The floor of a drone's electronics bay: it closes the bay against spray from below and ties the four arm hinges together. One per aircraft, 300 a year.

From the bay's centre, front at -x, these stand on it:
- four hinge blocks on the diagonals, M4 threads at radii 202 and 237, 13.5 to either side;
- eight M5 tank bolts into spacers, at x = -181 and 151, y = ±67, and at x = -82 and 52, y = ±171;
- M3 posts at x = -98 and 110, y = ±74, and at x = -18 and 88, y = ±43;
- four walls 1.5 thick, centred 196 out, each with 16 mm tabs at ±105.

The arms swing beyond radius 248 on the diagonals. At full thrust each hinge block pulls outward on the floor with 0.93 kN.

The pull lies in the plane of the floor, so a flat sheet does the job. In 1.2 mm aluminium 6061-T6 the four M4 screws of a block press on their holes with 930 / (4 x 4 x 1.2) = 48 MPa, which is low. The plate weighs about 0.5 kg.

It is laser-cut from sheet, with no bends, and anodised. The outline is 400 x 400 mm, which leaves 3 mm outside the walls, with the corners cut off at 247.5 mm from the centre, just short of the swinging arms.

There are no lightening holes, as each would need a cover. Every round hole has a screw through it, and the slots are filled by the walls' tabs and sealant. The slots are 0.2 mm wider than the tabs, and their round ends lie clear of the tabs' corners. The holes are normal clearance sizes: 5.5 for M5, 4.5 for M4 and 3.4 for M3.

The part in FreeCAD (millimetres):

```python
"""Lower plate. The floor of the closed bay: a screw fills each of its holes."""

from math import sqrt
import FreeCAD as App
import Part
from FreeCAD import Vector

CLEAR = {3: 3.4, 4: 4.5, 5: 5.5, 6: 6.6}
DECK_T = 1.2
BODY_HALF, BODY_CORNER = 200, 247.5
WALL_AT = 196
WALL_T = 1.5
TAB_AT, TAB_W = (-105, 105), 16
ARM_ANGLES = {"front left": 225, "front right": 135, "rear right": 45, "rear left": 315}
PIVOT_R = 256
BLOCK_SCREWS = [(x, y) for x in (-54, -19) for y in (-13.5, 13.5)]
BATTERY_X = 6
TRAY_POSTS_AT = [(a * 104, b * 74) for a in (-1, 1) for b in (-1, 1)]  # these screws go into posts that tie this floor to the bay's top plate
BOARD_X = 35
BOARD_SCREWS = [(a * 53, b * 43) for a in (-1, 1) for b in (-1, 1)]
FRAME_X = -15
TANK_X = 187
TANK_Y = 192
BOLT_SPREAD = 67
BOLT_IN = 21
TANK_BOLTS = [(a * (TANK_X - BOLT_IN), b * BOLT_SPREAD) for a in (-1, 1) for b in (-1, 1)] + [(a * BOLT_SPREAD, b * (TANK_Y - BOLT_IN)) for a in (-1, 1) for b in (-1, 1)]


def outline(points):
    """A face from its corners, in either order."""
    return Part.Face(Part.makePolygon([*points, points[0]]))


SPACERS = [(FRAME_X + x, y) for x, y in TANK_BOLTS]


def turned(angle, x, y):
    """A point turned about the body's centre."""
    return App.Rotation(Vector(0, 0, 1), angle).multVec(Vector(x, y, 0))


def at_corner(angle, x, y):
    """A place given from an arm's pivot, in the body's plan."""
    return tuple(turned(angle, PIVOT_R + x, y))[:2]


def disc(x, y, diameter):
    """A round hole's face."""
    return Part.Face(Part.Wire(Part.makeCircle(diameter / 2, Vector(x, y, 0))))


def slot(x, y, spread, width):
    """A slot's face, long in y, with its end centres spread apart."""
    r, h = width / 2, spread / 2
    a, b = Vector(x + r, y - h, 0), Vector(x + r, y + h, 0)
    c, d = Vector(x - r, y + h, 0), Vector(x - r, y - h, 0)
    edges = [
        Part.LineSegment(a, b).toShape(),
        Part.Arc(b, Vector(x, y + h + r, 0), c).toShape(),
        Part.LineSegment(c, d).toShape(),
        Part.Arc(d, Vector(x, y - h - r, 0), a).toShape(),
    ]
    return Part.Face(Part.Wire(edges))


def plate_plan():
    """The outline, the slots for the walls' tabs, and the holes for blocks, spacers and the outer four M3 posts."""
    cut = BODY_CORNER * sqrt(2) - BODY_HALF
    plan = outline([turned(90 * k, BODY_HALF, y) for k in range(4) for y in (-cut, cut)])
    holes = [
        slot(WALL_AT, y, TAB_W + 0.4, WALL_T + 0.2).rotated(Vector(0, 0, 0), Vector(0, 0, 1), 90 * k)
        for k in range(4) for y in TAB_AT
    ]
    holes += [disc(*at_corner(a, x, y), CLEAR[4]) for a in ARM_ANGLES.values() for x, y in BLOCK_SCREWS]
    holes += [disc(x, y, CLEAR[5]) for x, y in SPACERS]
    holes += [disc(BATTERY_X + x, y, CLEAR[3]) for x, y in TRAY_POSTS_AT]
    return plan.cut(holes)


plan = plate_plan().cut([disc(BOARD_X + x, y, CLEAR[3]) for x, y in BOARD_SCREWS])

result = plan.Faces[0].extrude(Vector(0, 0, DECK_T))
Part.show(result)
```
